Halfway along a robot's hollow arm there is a round hand hole, 72 mm across, in a flat pad of 96 mm. We need something to close it that also holds the cable anchor inside the arm.

The pad has four M4 threads on an 84 mm circle, at 45° to the arm's length. The anchor is a plate 10 mm thick that stands square to the arm's length, at the hole's middle. Its edge touches the inside of this part, and has two M5 threads 16 mm either side of the middle. The cables run 28 mm below the pad's face and pull with up to 100 N along the arm. Weight on this arm costs motor torque. Dust and splashes should stay out here. Yearly need: 100.

This is a lid that works as a bracket. The pull makes 100 × 28 = 2,800 N mm of bending. Across the 72 mm opening a 3 mm plate sees about 26 N/mm², so aluminium 6061-T6 is ample and a third of the weight of steel.

It is a plain disc of 96 mm, laser-cut from sheet, flush with its pad. Four 4.5 mm holes on the 84 mm circle take the M4 screws. The seat is 12 mm wide all round, enough for a bead of liquid gasket.

Two 5.5 mm holes, 16 mm either side of the middle and across the arm, hold the anchor. Two of the cables are 16 mm thick, too stiff to be looped out through the 72 mm hole. So the anchor goes into the arm first, and the cables are drawn through it. The lid is then held over the hole, and the two M5 screws pull the anchor up against it before the M4 screws go in. Its 10 mm edge bears on the lid and keeps it from rocking along the arm.

The part in CadQuery (millimetres):

```python
"""Clamp cap."""

import math
import cadquery as cq

CLEARANCE = {3: 3.4, 4: 4.5, 5: 5.5, 6: 6.6, 8: 9, 10: 11, 12: 13.5, 16: 17.5}
COVER_T = 3
CLAMP_CAP = (96, 72, 84)
GRIP_PLATE_SCREWS = (-16, 16)


def polar(r, angle):
    return r * math.cos(math.radians(angle)), r * math.sin(math.radians(angle))


def circle_of(n, pcd, start=None, about=(0, 0)):
    """n points on a bolt circle; without start they straddle the x axis."""
    turns = [(180 / n if start is None else start) + 360 * k / n for k in range(n)]
    return [(about[0] + x, about[1] + y) for x, y in (polar(pcd / 2, a) for a in turns)]


def arm_cap(sizes):
    return (
        cq.Workplane("XY")
        .circle(sizes[0] / 2)
        .pushPoints(circle_of(4, sizes[2]))
        .circle(CLEARANCE[4] / 2)
        .extrude(COVER_T)
    )


result = (
    arm_cap(CLAMP_CAP)
    .faces(">Z")
    .workplane(origin=(0, 0, COVER_T))
    .pushPoints([(0, y) for y in GRIP_PLATE_SCREWS])
    .hole(CLEARANCE[5])
)
```
